- The palm-side cover of a robot's right hand. Totes rest on it when the palm is turned up: 294 N.
- Datum: wrist's tool face z = 0, z toward the fingers; x toward the back of the hand; the thumb's side is −y.
- Palm plate: face x 37, 96 wide, from z 10 to 112. Tapping screws, 2.9 mm, come through it at z 15, y ±41 and at z 58, y 41.
- Inside: a thumb motor's holder stands on the plate and reaches to x −6, between z 15.5 and 32.5 and between y −6 and 29.
- The thumb swings through the cover between z 33 and 65, from y −6 outward. Under the crown beside its slot it reaches up to x −6, as far as z 57.5.
- Fingers leave at the far end, where their feet stand 18 mm off the plate from z 66, and 19.2 mm from z 106 on. One foot lies between y 2.8 and 20.7.
- Indoors; 50 a year.

The cover needs a rounded heel over the thumb motor and a low end at the fingers, so its face runs from x −19 at z 34 up to 15.5 at z 112. That makes the hollow of the palm. PA12 from powder prints this changing section as one 2 mm shell, open at both ends.

Three Ø8 bosses take the screws from behind, so none shows on the palm. The thumb's slot runs from z 32 to 65.5 and from y −3 to the edge.

The load sets what stands under the crown. At the heel the section is nearly a half circle of 43 mm radius. The slot leaves only 21.7 mm of it whole, from z 10.3 to 32. With the load on that, the bare shell would see 0.18 × 294 × 43 / (21.7 × 2² / 6) = 157 MPa, three and a half times PA12's strength of about 45, and beside the slot only half the arch is left, which is weaker still. So a solid pad stands under the crown, from z 16 to 32 and from y −5 to 25, and reaches down to x −6.3. There it bears on the thumb motor's holder, which passes the load to the plate. That holds the heel only. The half arch beside the slot has a rib too, from the slot's edge to y 20. It fills the crown down to x −7, which clears the thumb by 1 mm. An even 5 mm crown would meet the thumb at z 57.5. From z 57 on, where the thumb's edge is rounded, the rib slopes down, and from z 68 to 77 it reaches x 18.7, where it bears on a finger's foot. Pad and rib end 0.3 mm short of what they bear on, so that the cover seats on the plate first.

The rib spans 36 mm, and is thinnest near z 60, with 4 mm. With the load right there it sees 294 × 28 × 8 / 36 / (23 × 4² / 6) = 30 MPa, under PA12's 45.

The model, in FreeCAD:

```python
"""Palm cover right."""

import math
import FreeCAD as App
import Part
from FreeCAD import Vector

PILOT_HOLE = 2.3  # for 2.9 tapping screws in plastic
PALM_X = 37
PALM_HALF = 48
PALM_L = 112
PALM_ROOT = 10
SWIVEL_Z = 15
SWIVEL_S = 24
THUMB_S = 48.5
PALM_COVER = [(PALM_ROOT + 0.3, -16, 42, 36), (20, -18, 42, 40), (34, -19, 43, 42), (52, -16, 44, 41), (64, -6, 33, 30), (74, 7, 14, 14), (84, 14, 6, 6), (PALM_L, 15.5, 5, 5)]  # s, the palm's face, its upper and lower radius
HAND_SCREWS = [(15, -41), (15, 41), (58, -41), (58, 41)]
PALM_PAD = (-30, -6.3), (-25, 5), (16, 32)  # x, y, z in the left cover: under the crown, it bears on the thumb motor's holder
PALM_RIB = [(-30, 30), (-7, 30), (-7, 57), (6, 68), (18.7, 68), (18.7, 77), (-30, 77)]  # x, z: it passes over the thumb and bears on a finger's foot
FAR = 2000


def both(v):
    return -v, v


def box(xs, ys, zs):
    return Part.makeBox(xs[1] - xs[0], ys[1] - ys[0], zs[1] - zs[0], Vector(xs[0], ys[0], zs[0]))


def rod(d, start, way, length):
    return Part.makeCylinder(d / 2, length, start, way)


def section(s, x, upper, lower, back, half):
    """A closed wire at height s, from the palm's face x to back, with the face's two corners rounded."""
    def line(a, b):
        return Part.LineSegment(Vector(*a, s), Vector(*b, s)).toShape()

    def arc(a, b, c):
        return Part.Arc(Vector(*a, s), Vector(*b, s), Vector(*c, s)).toShape()

    k = 1 - math.sqrt(0.5)
    return Part.Wire([
        line((back, -half), (back, half)),
        line((back, half), (x + upper, half)),
        arc((x + upper, half), (x + k * upper, half - k * upper), (x, half - upper)),
        line((x, half - upper), (x, lower - half)),
        arc((x, lower - half), (x + k * lower, k * lower - half), (x + lower, -half)),
        line((x + lower, -half), (back, -half)),
    ])


def eased(rows, count):
    """Rows at even steps, on curves that pass through the given ones and never overshoot them."""
    steps = [math.hypot(b[0] - a[0], max(abs(v - u) for u, v in zip(a[1:], b[1:]))) for a, b in zip(rows, rows[1:])]
    rates = [[(v - u) / h for u, v in zip(a, b)] for a, b, h in zip(rows, rows[1:], steps)]
    slopes = [rates[0], *([2 * p * q / (p + q) if p * q > 0 else 0 for p, q in zip(a, b)] for a, b in zip(rates, rates[1:])), rates[-1]]
    out = []
    for i in range(count):
        s, k = i * sum(steps) / (count - 1), 0
        while k < len(steps) - 1 and s > steps[k]:
            s, k = s - steps[k], k + 1
        t, h = s / steps[k], steps[k]
        out.append([(1 + 2 * t) * (1 - t) ** 2 * a + t * (1 - t) ** 2 * h * p + t * t * (3 - 2 * t) * b + t * t * (t - 1) * h * q for a, b, p, q in zip(rows[k], rows[k + 1], slopes[k], slopes[k + 1])])
    return out


def body(wall, count=20):
    """A loft through outlines with rounded corners; with wall, the room inside it."""
    rows = [list(row) for row in PALM_COVER]
    if wall:
        rows[0][0] -= 0.5
        rows[-1][0] += 0.5
    rows = eased(rows, count)
    wires = []
    for k, (s, x, upper, lower) in enumerate(rows):
        a, b = rows[max(k - 1, 0)], rows[min(k + 1, count - 1)]
        depth = wall * math.hypot(1, (b[1] - a[1]) / (b[0] - a[0]))
        wires.append(section(s, x + depth, upper - depth, lower - depth, PALM_X + 9 - wall, PALM_HALF - wall))
    return Part.makeLoft(wires, True, False, False, 8)


def tapping_boss(at, way, reach=150):
    """A boss that takes a 2.9 tapping screw, and its pilot hole."""
    return rod(8, at, way, reach), rod(PILOT_HOLE, at - way, way, 12)


def make_palm_cover_left():
    outer = body(0).common(box((-FAR, PALM_X), both(FAR), both(FAR)))
    rib = Part.Face(Part.makePolygon([Vector(x, 4, z) for x, z in PALM_RIB + PALM_RIB[:1]])).extrude(Vector(0, -24, 0))
    posts = [tapping_boss(Vector(PALM_X, y, s), Vector(-1, 0, 0), 60) for s, y in HAND_SCREWS[:-1]]

    room = body(2)
    for tool in [box(*PALM_PAD), rib, *(post for post, _ in posts)]:
        room = room.cut(tool)

    cover = outer.cut(room)
    for _, hole in posts:
        cover = cover.cut(hole)
    cover = cover.cut(box((-30, PALM_X), (SWIVEL_Z - 12, 60), (SWIVEL_S + 8, THUMB_S + 17)))  # the thumb's sweep
    return cover.removeSplitter()


part = make_palm_cover_left()

result = part.mirror(Vector(0, 0, 0), Vector(0, 1, 0))
Part.show(result)
```
